This part is the top and two side walls of a ceiling module that blows air through a HEPA panel. The datum is the middle of the top's upper face, x through the two fans. End walls close it, with outer faces at x = ±587. Below, a foam strip lies 573 to 583 from the middle in y, its upper face 230 down. Fan modules, 395 square, drop in at x = ±293.75. Around each, 16 M4 screws sit 212 from the fan's axis, at ±65 and ±195 along each side; those at y = ±212 go into beams underneath. Four handles with M6 screws at x = ±242 and ±362, y = ±560, pull 250 N each. A control box sits at x = 0, y = 472. From its middle, its M4 screws sit at (±98, ±52), (±44, -54) and, for the housing's earth, (26, 50); two M12 cable glands pass through at (±75, 18). The width in y may be 1180, sheets are 2500 x 1250, and inside pressure is 250 Pa. The outside is wiped with isopropanol. We need 2,000 a year.

Galvanised steel of 0.8, punched and folded, then powder coated against wiping. Top, walls and seats come from one blank of about 1709 x 1212, which fits the sheet. Folding the ends from it as well would need 1709 both ways.

The walls end in inward seats 37 wide, so the foam lies wholly on flat metal. Laps 20 wide on the top and walls take the end walls' rivets and sealant.

Two 400 square hatches leave 2.5 round each fan module. The screws over the beams pass through 5 mm holes. The others have no beam under them, and 0.8 sheet is too thin to tap, so they get pressed-in M4 nuts, as does the control box. The nuts go into the bare zinc before the powder coat, and silicone plugs keep their threads clean through spray and oven: one takes the earth screw, and powder between nut and sheet, or in the thread, could cut the housing off from earth. The handle holes are 6.6; plates behind them spread the 250 N.

The part in build123d (millimetres):

```python
"""Housing."""

from build123d import *

SHEET = 0.8
LAP = 20  # riveted flanges
RIVET_LINE = 11
RIVET_HOLE = 3.3
M6_HOLE = 6.6
M4_PLAY_HOLE = 5  # where bends lie between the holes
SHEET_NUT_HOLE = 5.4  # self-clinching M4, pressed in before the powder coat, threads plugged
SIDE = 1175
DEPTH = 230
WALL_X = 587  # outer face of an end wall; its rivet heads stand beyond
SPAN = 2 * (WALL_X - SHEET)
SEAT = 37  # inward flange that the filter seals on
FAN_X = SIDE / 4
FANS = (-FAN_X, FAN_X)
HATCH = 400  # square; passes a whole fan module
HOLDER_SCREW_LINE, HOLDER_SCREW_PITCH = 212, 130
SLOT_PITCH = (75, 21)
HANDLE_X, HANDLE_Y, HANDLE_PITCH = 302, 560, 120
HANDLES = [(x, y) for y in (-HANDLE_Y, HANDLE_Y) for x in (-HANDLE_X, HANDLE_X)]
FEET = [(-HANDLE_PITCH / 2, 0), (HANDLE_PITCH / 2, 0)]
BOX_Y = 472
COVER_SCREWS = [(x, y) for x in (-98, 98) for y in (-52, 52)]
BASE_SCREWS = [(-44, -54), (44, -54)]
GLAND_X, GLAND_Y, GLAND_HOLE = SLOT_PITCH[0], 18, 12.5
GLANDS = [(-GLAND_X, GLAND_Y), (GLAND_X, GLAND_Y)]
EARTH_SCREW = (26, 50)  # earth of the housing


def repeated(points, places):
    return [(x + dx, y + dy) for dx, dy in places for x, y in points]


def turned(points, angles):
    return [tuple(Vector(point).rotate(Axis.Z, angle))[:2] for angle in angles for point in points]


QUARTERS = (0, 90, 180, 270)
AT_FANS, AT_BOX = [(x, 0) for x in FANS], [(0, BOX_Y)]
HOLDER_SCREWS = turned([(k * HOLDER_SCREW_PITCH, HOLDER_SCREW_LINE) for k in (-1.5, -0.5, 0.5, 1.5)], QUARTERS)
BEARER_SCREWS, HATCH_SCREWS = (repeated([screw for screw in HOLDER_SCREWS if abs(screw[k]) > HATCH / 2], AT_FANS) for k in (1, 0))
TOP_NUTS = HATCH_SCREWS + repeated([*COVER_SCREWS, *BASE_SCREWS, EARTH_SCREW], AT_BOX)
SHELL_RIVETS = [(y, -RIVET_LINE) for y in range(-525, 526, 150)]  # y, z in an end wall
SHELL_RIVETS += [(side * (SIDE / 2 - RIVET_LINE), z) for side in (-1, 1) for z in (-40, -120, -200)]


def folded(points, t, radius=None):
    """The section of a sheet along its middle line."""
    with BuildSketch() as section:
        with BuildLine():
            FilletPolyline(*points, radius=radius or 1.5 * t)
        trace(line_width=t)
    return section.sketch


def channel(width, height, t, lip=0):
    """A section with its back on top and its legs down; the lips turn outward, or inward if negative."""
    leg = (width - t) / 2
    half = [(leg, -t / 2), (leg, -height)]
    if lip:
        half[1:] = [(leg, t / 2 - height), (width / 2 + lip, t / 2 - height)]
    return folded([(-x, y) for x, y in reversed(half)] + half, t)


def flat(width, t=SHEET):
    """Half of what stays flat between two bends."""
    return width / 2 - 2 * t


def holes(points, d):
    with Locations(*points):
        Hole(d / 2)


def wall_holes(points, d=RIVET_HOLE):
    """Rivet holes along x through both ends."""
    with Locations(*[Location((0, y, z), (0, 90, 0)) for y, z in points]):
        Cylinder(d / 2, SIDE, mode=Mode.SUBTRACT)


with BuildPart() as housing:
    with BuildSketch(Plane.YZ):
        add(channel(SIDE, DEPTH, SHEET, -SEAT))
    extrude(amount=flat(SPAN), both=True)
    with BuildSketch(Plane.XZ):  # laps for the end walls, on the top and on both walls
        add(channel(SPAN, LAP, SHEET))
    extrude(amount=flat(SIDE), both=True)
    for side in (-1, 1):
        with BuildSketch(Plane((0, side * SIDE / 2, 2 * SHEET - DEPTH), (side, 0, 0), (0, 0, 1))):
            add(channel(SPAN, LAP, SHEET))
        extrude(amount=DEPTH - LAP - 3 * SHEET)
    wall_holes(SHELL_RIVETS)
    with Locations(*AT_FANS):
        Box(HATCH, HATCH, LAP, mode=Mode.SUBTRACT)
    holes(repeated(GLANDS, AT_BOX), GLAND_HOLE)
    with Locations(*repeated(FEET, HANDLES)):
        Hole(M6_HOLE / 2, LAP)
    holes(BEARER_SCREWS, M4_PLAY_HOLE)
    holes(TOP_NUTS, SHEET_NUT_HOLE)

result = housing.part
```
